A robot's first axis is driven by a motor beside a large hollow reducer. This wheel takes the motor's turn to the reducer's input.

- The mating pinion has module 3, 22 straight teeth and a face 38 mm wide, on a centre distance of 198 mm. The ratio is 5:1.
- Heights are from the end face of the reducer's input ring. The pinion's teeth span −5 to +33 mm.
- The ring is 184 mm outside and has six M8 threads on a 160 mm circle.
- A fixed tube of 100 mm passes through the middle.
- The greased chamber is 262 mm in radius. Its roof is at +50 and the reducer's case at −23.
- Peak torque at the pinion is 66 Nm, reversing, at up to 3,000 rpm.
- 120 a year.

Ratio and centre distance fix 110 teeth of module 3, with a tip diameter of 336 mm. The peak tooth force is 66 Nm / 0.033 m = 2 kN, which is light for a 34 mm face. Pitch-line speed is the harder demand, at 0.033 m × 314 rad/s = 10.4 m/s with constant reversing. The wheel is therefore turned and hobbed from 16MnCr5, case-hardened, and its flanks honed.

The 34 mm face lies 2 mm inside the pinion's at each end, so small errors in height do not shorten the contact.

Only the rim needs that width. The web is 14 to 17 mm thick, which saves about 7.7 kg of steel that the motor would have to speed up and stop. A recess 3 mm deep fits over the reducer's ring and centres the wheel, so the six M8 screws only clamp. The 110 mm bore leaves 5 mm all round the fixed tube.

The part in CadQuery (millimetres):

```python
"""J1 centre gear. z = 0 is the lower end of its teeth, 3 below the end face of the reducer's input ring."""

from math import acos, cos, degrees, pi, radians, sin, tan
import cadquery as cq

LEAD_IN = 0.5
CLEARANCE = {8: 9}
RV1_INPUT = 92
J1_MODULE = 3
J1_TEETH = (22, 110)
J1_GEAR_W = 34
J1_GEAR_WEB = 14
J1_GEAR_BOLTS = 80
TUBE_D = 100


def polar(r, angle):
    return r * cos(radians(angle)), r * sin(radians(angle))


def backlash(module):
    return round(0.05 * module, 2)


def flank(module, teeth):
    """Radius and half angle of a tooth at its root, and at the foot, middle and tip of its involute."""
    r, pressure = module * teeth / 2, radians(20)
    base, root = r * cos(pressure), r - 1.25 * module

    def involute(a):
        return tan(a) - a

    def half(at):
        return degrees((pi * module / 2 - backlash(module)) / (2 * r) + involute(pressure) - involute(acos(base / max(at, base))))

    foot = max(base, root + 0.2 * module)
    return [(at, half(at)) for at in (root, foot, foot + 0.42 * (r + module - foot), r + module)]


def gear_outline(module, teeth):
    side = flank(module, teeth)
    root, root_half = side[0]
    outline = cq.Workplane("XY").moveTo(*polar(root, -root_half))
    for k in range(teeth):
        a = 360 * k / teeth
        up, down = [polar(r, a - h) for r, h in side], [polar(r, a + h) for r, h in side[::-1]]
        outline = (
            outline.lineTo(*up[1])
            .threePointArc(up[2], up[3])
            .threePointArc(polar(side[3][0], a), down[0])
            .threePointArc(down[1], down[2])
            .lineTo(*down[3])
            .threePointArc(polar(root, a + 180 / teeth), polar(root, a + 360 / teeth - root_half))
        )
    return outline.close()


def tip(module, teeth):
    return module * (teeth / 2 + 1)


J1_TIP = tip(J1_MODULE, J1_TEETH[1])
root = J1_TIP - 2.25 * J1_MODULE
bore = TUBE_D / 2 + 5
web_top = 3 + J1_GEAR_WEB

# Lead-ins on the bore and the hub; the tips of the teeth stay square.
blank = (
    cq.Workplane("XZ")
    .polyline([
        (bore, 3 + LEAD_IN),
        (bore + LEAD_IN, 3),
        (RV1_INPUT, 3),
        (RV1_INPUT, LEAD_IN),
        (RV1_INPUT + LEAD_IN, 0),
        (root - 0.5, 0),
        (root - 0.5, J1_GEAR_W),
        (J1_TIP - 20, J1_GEAR_W),
        (J1_TIP - 24, web_top),
        (bore + LEAD_IN, web_top),
        (bore, web_top - LEAD_IN),
    ])
    .close()
    .revolve(360, (0, 0, 0), (0, 1, 0))
)

band = gear_outline(J1_MODULE, J1_TEETH[1]).moveTo(0, 0).circle(root - 1).extrude(J1_GEAR_W)

fixing = (
    cq.Workplane("XY")
    .polarArray(J1_GEAR_BOLTS, 30, 360, 6)
    .circle(CLEARANCE[8] / 2)
    .extrude(web_top + 1)
)

result = blank.union(band).cut(fixing)
```
